A washing head runs along window glass and needs a wiper that keeps the water in and leaves the pane clean.

- The blade hangs in a slotted beam whose underside is 14 mm from the glass.
- The slot is 2.4 mm wide. From 16.5 to 20 mm off the glass it widens to 5.4 mm.
- Washers at the beam's ends, 734 mm apart, keep it in place. One comes off, and the blade must then slide out lengthwise.
- Rollers hold the head at a constant distance; the glass should bend the lip by 3.5 mm.
- It is dragged both ways at 0.25 m/s, in water, detergent, sun and frost.
- It wears, so spares must be cheap. 800 a year for new machines.

The section is the same over the whole length, so the blade is extruded and cut to 733.4 mm. That leaves 0.3 mm at each end, and spares come off the same coil. EPDM stands sun, water and detergent.

The head of the section is a bead 5 mm wide and 3.2 mm high. It has 0.4 mm of play in the wide part of the slot, so the blade can be drawn out by hand, yet can't fall through the 2.4 mm mouth. The stem is 2.2 mm thick.

Drawn free, the lip reaches 3.5 mm past the glass, which is the bend that the brief asks for. Over its last 3 mm it narrows from 2.2 to 0.6 mm, so that the edge lies over easily and wipes with a thin line. The section is symmetrical and works the same in both directions.

The part in FreeCAD (millimetres):

```python
"""Blade."""

import FreeCAD as App
import Part
from FreeCAD import Vector

BEAM_X = 355
BLADE_BITE = 3.5
SEAL_T = 2
PLATE_T = 10
PLATE_X = BEAM_X + SEAL_T
BLADE_X = PLATE_X + PLATE_T - 0.3


def both(half):
    """The corners of a right half, and their mirror images."""
    return list(half) + [(-y, z) for y, z in reversed(half)]


def blade_section(x):
    corners = both([(2.5, 19.8), (2.5, 16.6), (1.1, 16.6), (1.1, 3 - BLADE_BITE), (0.3, -BLADE_BITE)])
    points = [Vector(x, y, z) for y, z in corners]
    return Part.Face(Part.makePolygon(points + points[:1]))


blade = blade_section(-BLADE_X).extrude(Vector(2 * BLADE_X, 0, 0))

result = blade
Part.show(result)
```
